A carousel's square plastic hub cover stands with its rim on the frames below. It needs something inside to be screwed to, and a circuit board needs a place under it. One part does both; 250 a year.

Datum: turning axis and the top of the rotor plate, in mm.

- Four M3 standoffs, 20 high, at 76 x 100 centres (100 along y). The board, 88 x 112, goes above on the same centres.
- The cover's two M3 screws come in along y at height 5, front and rear. Its inner wall is 130.7 from the axis there and leans inward 3.5° going up. Being formed, it may stray by 0.4.
- The rotor stops at each quarter turn, so a fixed 9.8 mm pin can rise to height 27 at any of four places: (0, 89), (0, -89), (89, 0) or (-89, 0).
- The rotor plate is 8 thick and ends 126 from the axis, front and rear. The frames lie right under it and reach further out.
- The cover weighs under 1 kg and must come off with a screwdriver alone.

The cover stands on its own rim, so the bracket only has to hold it down. That allows light sheet: 1.5 mm 5052-H32, laser-cut with two folds.

The middle is as large as the board, 88 x 112 mm, and rests on the four standoffs. From it two arms, 30 mm wide, run front and rear and fold down as legs. The folds are 86.5°, not square, so the legs lie parallel to the leaning wall. They stop 0.4 mm short of it. A wall that strays inward still fits, and the screws close the gap by bending the thin arms a little.

Each leg has a 4.2 mm hole for an M3 clinch nut, so nobody has to hold a nut inside a closed cover. The leg ends 2.4 mm below the top of the rotor plate, 3 mm outside the plate's edge and 5.6 mm above the frame. Two 14 mm holes, 89 mm from the axis, let the fixed pin through with 2 mm all round. At the other two places it rises beside the sheet, 40 mm clear.

The part in FreeCAD (millimetres):

```python
"""Cover bracket."""

import math
import FreeCAD as App
import Part
from FreeCAD import Vector

WALL = 3.5
GROOVE_DEPTH = 2
HUB = 137
HUB_DRAFT = 3.5
HUB_SCREW_Z = 195
COVER_PLAY = 0.4  # at each leg of its bracket, as a formed wall strays
FRAME_TOP = 182
STATION_R = 89
STATION_BUSH = (10, 14)
ROTOR_T = 8
BRIDGE_H, BRIDGE_T, BRIDGE_ARM, HUB_BOARD_SIZE, HUB_BOARD_SCREWS = 20, 1.5, 30, (88, 112), (76, 100)
CLEAR = {2: 2.4, 2.5: 2.9, 3: 3.4, 4: 4.5, 5: 5.5, 6: 6.6}
CLINCH = {3: (4.2, 6.3, 1.5), 4: (5.4, 7.9, 2)}  # hole, body, height


def tan(degrees):
    return math.tan(math.radians(degrees))


def square(dx, dy, x=0, y=0):
    """The four corners of a hole pattern dx by dy about (x, y)."""
    return [(x + i * dx / 2, y + j * dy / 2) for i in (-1, 1) for j in (-1, 1)]


def flat(outline, holes=()):
    """A face of a sheet piece: its corners, and (x, y, diameter) for each hole."""
    points = [Vector(x, y, 0) for x, y in outline]
    face = Part.Face(Part.makePolygon(points + points[:1]))
    for x, y, d in holes:
        circle = Part.Circle(Vector(x, y, 0), Vector(0, 0, 1), d / 2)
        face = face.cut(Part.Face(Part.Wire(circle.toShape())))
    return face.Faces[0]


def corners(x0, x1, y0, y1):
    return [(x0, y0), (x1, y0), (x1, y1), (x0, y1)]


def folded(base, thickness, folds):
    """A sheet piece. Each fold is (a, b, inner radius, angle, leg): the leg lies to the left of the base's edge a to b, and turns up."""
    up = Vector(0, 0, thickness)
    pieces = []
    for a, b, radius, angle, leg in folds:
        start, end = Vector(*a, 0), Vector(*b, 0)
        hinge, axis = Vector(*a, thickness + radius), end - start
        section = Part.Face(Part.makePolygon([start, end, end + up, start + up, start]))
        pieces.append(section.revolve(hinge, axis, angle))
        pieces.append(leg.extrude(up).rotated(hinge, axis, angle))
    return base.extrude(up).multiFuse(pieces).removeSplitter()


def wall_plane(half, rim, draft, z):
    """The drafted front wall at height z: x across, y up the wall, z outward."""
    return App.Placement(Vector(0, -half + (z - rim) * tan(draft), z), App.Rotation(Vector(1, 0, 0), 90 - draft))


HUB_SCREW_SEAT = wall_plane(HUB, FRAME_TOP, HUB_DRAFT, HUB_SCREW_Z).multVec(Vector(0, 0, -GROOVE_DEPTH))
ROTOR_TOP = FRAME_TOP + ROTOR_T
BRIDGE_TOP = ROTOR_TOP + BRIDGE_H + BRIDGE_T


def cover_bracket_sheet():
    """A bridge over the turning axis; the two screws draw the hub cover onto its legs.
    Drawn upside down: z = 0 is its upper face, 21.5 above the top of the rotor plate, and z runs down.
    The constants count heights from the table, with the top of the rotor plate at 190."""
    wall = wall_plane(HUB, FRAME_TOP, HUB_DRAFT, BRIDGE_TOP - 2 * BRIDGE_T)
    inside = wall.multVec(Vector(0, 0, -GROOVE_DEPTH - WALL - COVER_PLAY))
    y = -inside.y - 2 * BRIDGE_T
    drop = (Vector(0, -y, BRIDGE_TOP - 2 * BRIDGE_T) - HUB_SCREW_SEAT).dot(wall.Rotation.multVec(Vector(0, 1, 0)))
    w, a, b = BRIDGE_ARM / 2, HUB_BOARD_SIZE[0] / 2, HUB_BOARD_SIZE[1] / 2
    half = [(w, -y), (w, -b - 25), (a, -b), (a, b), (w, b + 25), (w, y)]
    base = flat(half + [(-px, -py) for px, py in half], [(*xy, CLEAR[3]) for xy in square(*HUB_BOARD_SCREWS)]
                + [(0, j * STATION_R, STATION_BUSH[1]) for j in (-1, 1)])  # the station pin rises through these
    legs = [flat(corners(-w, w, *sorted((j * y, j * (y + drop + 7)))), [(0, j * (y + drop), CLINCH[3][0])]) for j in (1, -1)]
    return base, BRIDGE_T, [((-w, y), (w, y), BRIDGE_T, 90 - HUB_DRAFT, legs[0]), ((w, -y), (-w, -y), BRIDGE_T, 90 - HUB_DRAFT, legs[1])]


result = folded(*cover_bracket_sheet())
Part.show(result)
```
